Design the housing of a worm-driven rotary table with a horizontal spindle; 25 a year. Measure from the spindle's axis and the front face, on which a 156 mm platter bears. A bronze bush, 51 mm outside and 35 long with a 57 × 3 flange at its rear, sits on the axis and starts 4 mm back. A worm wheel of 116.3 mm, bored 72, fills the first 24 mm behind the face. The worm's 32 mm sleeve enters from the left, 67.5 mm below the axis and 18.5 back, from 85 mm left of the axis; the 25 mm worm ends 14 mm right of it. The sleeve is eccentric: from the rear, an M5 screw 63 mm left of the axis and 73.5 below turns it to set the mesh, and an M8 screw 50 left and 67.5 below clamps it. Behind the bush's flange turns a retaining plate of 58 × 8 mm, under a 156 mm rear cover with a 70 mm spigot, 7 long, and four M5 screws on a 138 mm circle. A 6 mm ball oiler in the left rim, 18 back, greases the gears. The foot stands in a pocket 120.4 × 44.1 mm, 4 deep, whose floor is 95 mm below the axis and whose middle is 6 mm left and 25 back. M10 bolts rise at 36 left, 39.5 back and 40 right, 14 back. Table torque peaks at 75 N·m and worm thrust at 1.33 kN, among chips and oil.

The body is a round pocket, a cross boss and a foot, and cutting it from solid would turn about half the block into chips. I sand cast it in iron, with a core for the wheel's room, and machine the seats and holes. Iron also makes a good bearing face for the platter.

The pattern parts on the sleeve's axis, so the round boss draws both ways, and the sides have 1.5° of draft. The body is 48 mm thick. The pocket has a radius of at least 61 mm beside the wheel and is 31 deep, which clears the wheel by at least 3 mm around and 7 behind. A hub inside the wheel's bore carries the bush.

The boss has a 26 mm radius, so its wall round the sleeve's bore is up to 10 mm thick, but only 2.5 mm toward the front face. Only a milled pad of 120 × 44 mm touches the pocket's floor; the rest of the foot clears the base by 0.2 mm. Threads for the M10 bolts are 17.5 mm deep.

The model, in build123d:

```python
"""Table body. The origin is on the spindle's axis in the front face; x points right, y up and z toward the platter, so that back is negative z."""

from math import cos, hypot, radians, sin, tan
from build123d import *

PITCH = {3: 0.5, 4: 0.7, 5: 0.8, 6: 1.0, 8: 1.25, 10: 1.5, 12: 1.75}
TAP_DRILL = {3: 2.5, 4: 3.3, 5: 4.2, 6: 5.0, 8: 6.8, 10: 8.5, 12: 10.2}
TAP_RUN_OUT = 2.5  # pitches of drilled hole under a tap
POINT = 0.3  # height of a 118 degree drill point, in diameters
LEAD_IN = 0.5


def ring(count, radius, start=0):
    return [(radius * cos(radians(start + 360 * k / count)), radius * sin(radians(start + 360 * k / count))) for k in range(count)]


MODULE = 1.25
TEETH = 90
WORM_PD = 22.5
WHEEL_PD = TEETH * MODULE
CENTRES = (WHEEL_PD + WORM_PD) / 2
BODY_Y = 100
WORM_Y = 118
TABLE_D, BODY_T = 156, 48
ECCENTRIC = 0.5
WORM_DEPTH = WORM_Y - BODY_Y
SLEEVE_DEPTH = WORM_DEPTH + ECCENTRIC
FOOT_LEFT, FOOT_RIGHT, FOOT_TOP = -70, 58, -49
FOOT_SEAT, SPIGOT_H, FOOT_LIFT = 95, 4, 0.2
SPIGOT_X, SPIGOT_DEPTH, SPIGOT_L, SPIGOT_W, SPIGOT_R = -6, 25, 120, 44, 8
TABLE_BOLTS, TABLE_BOLT_TAP = [(-36, 39.5), (40, 14)], 17.5
BOSS_R, BOSS_END, BOSS_BALL = 26, -85, -67.5
CAVITY_R, CAVITY_DEPTH, HUB_R, HUB_DEPTH = 61, 31, 31, 4
CORED_R, DRAFT, CAST_FILLET, CAST_STOCK = 22, 1.5, 3, 2.5
BUSH_OD = 51
RECESS_D, RECESS_DEPTH = 70, 12
SLEEVE_D, SLEEVE_BORE_DEPTH, WORM_ROOM_D, WORM_ROOM_DEPTH = 32, 62, 31.5, 104
STOP_X, STOP_DOWN, STOP_TAP = 22, 6, 21  # the backlash screw pushes under the sleeve's axis, which lifts the worm into mesh
CLAMP_X, CLAMP_TAP, CLAMP_DRILL = 35, 10, 16
NOTCH_D, FOOT_NOTCH, FOOT_NOTCH_H, RIM_NOTCH = 10, (-2, 2.5), 1.5, (-75.5, -47)  # for prying off the table and its cover
OILER_D, OILER_L, OIL_WAY, OILER_PAD, OILER_X = 6, 6, 3, 10, -77
COVER_SCREWS, COVER_TAP = ring(4, 69, 45), 9
LOW = (Align.CENTER, Align.CENTER, Align.MIN)
HIGH = (Align.CENTER, Align.CENTER, Align.MAX)
CUT = Mode.SUBTRACT


def about_z(*points):
    """Half section through (diameter, z) points."""
    return Face(Wire.make_polygon([(d / 2, 0, z) for d, z in points]))


def facing(origin, out):
    return Plane(origin=origin, z_dir=out).location


def drill_depth(size, depth):
    return round(depth + TAP_RUN_OUT * PITCH[size], 1)


def drilled(d, depth):
    with BuildPart(mode=Mode.PRIVATE) as hole:
        revolve(about_z((0, 0), (d, 0), (d, -depth), (0, -depth - POINT * d)), Axis.Z)
    return hole.part


def tapped(size, depth):
    core, bottom = TAP_DRILL[size], drill_depth(size, depth)
    with BuildPart(mode=Mode.PRIVATE) as hole:
        revolve(about_z((0, 0), (size, 0), (size, -depth), (core, -depth), (core, -bottom), (0, -bottom - POINT * core)), Axis.Z)
    return hole.part


def reamed(d, depth):
    core, bottom = round(d - 0.2, 1), depth + 1
    with BuildPart(mode=Mode.PRIVATE) as hole:
        revolve(about_z((0, 0), (d + 0.6, 0), (d, -0.3), (d, -depth), (core, -depth), (core, -bottom), (0, -bottom - POINT * core)), Axis.Z)
    return hole.part


def table_casting(stock=0.0):
    """The outside of the casting, parted on the sleeve's axis, with stock on the faces that are machined."""
    front, back = stock, -BODY_T - stock
    with BuildPart(mode=Mode.PRIVATE) as casting:
        with BuildSketch(Plane.XY.offset(-SLEEVE_DEPTH)) as outline:
            with BuildLine():
                r, sole = TABLE_D / 2 + 0.3, -FOOT_SEAT - CAST_STOCK
                left, right = (-(r ** 2 - FOOT_TOP ** 2) ** 0.5, FOOT_TOP), (FOOT_RIGHT, -(r ** 2 - FOOT_RIGHT ** 2) ** 0.5)
                Polyline(left, (FOOT_LEFT, FOOT_TOP), (FOOT_LEFT, sole), (FOOT_RIGHT, sole), right)
                ThreePointArc(right, (0, r), left)
            make_face()
            fillet(outline.vertices().sort_by_distance((0, 0, 0))[:2], CAST_FILLET)
        extrude(outline.sketch, amount=SLEEVE_DEPTH + front, taper=DRAFT)
        extrude(outline.sketch, amount=-back - SLEEVE_DEPTH, dir=(0, 0, -1), taper=DRAFT)
        with BuildSketch(Plane.XY.offset(-SLEEVE_DEPTH)) as boss:
            with Locations((BOSS_BALL, -CENTRES)):
                Circle(BOSS_R)
                Rectangle(-BOSS_BALL / 2, 2 * BOSS_R, align=(Align.MIN, Align.CENTER))
            with Locations((BOSS_END - stock - 1, -CENTRES)):
                Rectangle(TABLE_D, BOSS_R + 1, align=Align.MIN, mode=Mode.INTERSECT)
        revolve(boss.sketch, Axis((0, -CENTRES, -SLEEVE_DEPTH), (1, 0, 0)))
        with BuildSketch(Plane.XZ) as end:
            with Locations((BOSS_END - stock, -SLEEVE_DEPTH)):
                ridge = 0.2 * stock
                Polygon((-BOSS_R, -BOSS_R), (ridge, -BOSS_R), (-ridge, 0), (ridge, BOSS_R), (-BOSS_R, BOSS_R), align=None)
        extrude(end.sketch, amount=TABLE_D, both=True, mode=CUT)
        split(bisect_by=Plane.XY.offset(front), keep=Keep.BOTTOM)
        on_boss = lambda p: p.Y < -CENTRES and abs(p.X - FOOT_LEFT) < 1 and abs(hypot(p.Y + CENTRES, p.Z + SLEEVE_DEPTH) - BOSS_R) < 0.2
        fillet([e for e in casting.edges() if on_boss(e @ 0.5)], CAST_FILLET)
    return casting.part


def table_core(stock=0.0):
    """The sand core that leaves the wheel's room and the hole for the bush."""
    front, back, slope = stock, -BODY_T - stock, tan(radians(2 * DRAFT))
    with BuildPart(mode=Mode.PRIVATE) as core:
        with BuildSketch(Plane.XZ) as cavity:
            Polygon((0, front), (0, back), (CORED_R, back), (CORED_R + 1, stock - HUB_DEPTH), (HUB_R - stock * slope, stock - HUB_DEPTH),
                    (HUB_R + (CAVITY_DEPTH - HUB_DEPTH) * slope, -CAVITY_DEPTH), (CAVITY_R, -CAVITY_DEPTH), (CAVITY_R + (CAVITY_DEPTH + front) * slope, front), align=None)
            fillet(cavity.vertices().group_by(Axis.Y)[1], CAST_FILLET)
        revolve(axis=Axis.Z)
    return core.part


STOP_SCREW, CLAMP_SCREW = (BOSS_END + STOP_X, -STOP_DOWN - CENTRES), (BOSS_END + CLAMP_X, -CENTRES)

c, floor, shoulder = LEAD_IN, RECESS_DEPTH - BODY_T, SPIGOT_H + FOOT_LIFT
with BuildPart() as body:
    add(table_casting())
    add(table_core(), mode=CUT)
    split(bisect_by=Plane.XZ.offset(FOOT_SEAT - shoulder), keep=Keep.BOTTOM)
    with BuildSketch(Plane.XZ.offset(FOOT_SEAT - shoulder)):
        with Locations((SPIGOT_X, -SPIGOT_DEPTH)):
            RectangleRounded(SPIGOT_L, SPIGOT_W, SPIGOT_R)
    extrude(amount=shoulder)
    chamfer(body.faces().sort_by(Axis.Y)[0].edges(), 0.4)
    revolve(about_z((0, -HUB_DEPTH), (BUSH_OD + 2 * c, -HUB_DEPTH), (BUSH_OD, -HUB_DEPTH - c), (BUSH_OD, floor + c), (BUSH_OD + 2 * c, floor), (RECESS_D, floor),
                    (RECESS_D, 1 - BODY_T), (RECESS_D + 2, -BODY_T), (0, -BODY_T)), Axis.Z, mode=CUT)
    with Locations(facing((BOSS_END, -CENTRES, -SLEEVE_DEPTH), (-1, 0, 0))):
        CounterBoreHole(WORM_ROOM_D / 2, SLEEVE_D / 2, SLEEVE_BORE_DEPTH, WORM_ROOM_DEPTH)
        Cone(SLEEVE_D / 2, SLEEVE_D / 2 + c, c, align=HIGH, mode=CUT)
    with Locations(facing((OILER_X, 0, -WORM_DEPTH), (-1, 0, 0))):
        Cylinder(OILER_PAD / 2, 3, align=LOW, mode=CUT)
        add(reamed(OILER_D, OILER_L + 0.5), mode=CUT)
        Cylinder(OIL_WAY / 2, 20, align=HIGH, mode=CUT)
    with Locations(*[facing((x, -FOOT_SEAT, -depth), (0, -1, 0)) for x, depth in TABLE_BOLTS]):
        add(tapped(10, TABLE_BOLT_TAP), mode=CUT)
    with Locations(*[facing((x, y, -BODY_T), (0, 0, -1)) for x, y in COVER_SCREWS]):
        add(tapped(5, COVER_TAP), mode=CUT)
    with Locations(facing((*STOP_SCREW, -BODY_T), (0, 0, -1))):
        add(tapped(5, STOP_TAP), mode=CUT)
    with Locations(facing((*CLAMP_SCREW, -BODY_T), (0, 0, -1))):
        add(tapped(8, CLAMP_TAP), mode=CUT)
        add(drilled(TAP_DRILL[8], CLAMP_DRILL), mode=CUT)
    with Locations(facing((FOOT_NOTCH[0], shoulder + FOOT_NOTCH_H - FOOT_SEAT, FOOT_NOTCH[1]), (0, -1, 0)), facing((RIM_NOTCH[0], 0, RIM_NOTCH[1]), (-1, 0, 0))):
        Cylinder(NOTCH_D / 2, NOTCH_D, align=LOW, mode=CUT)

result = body.part
```
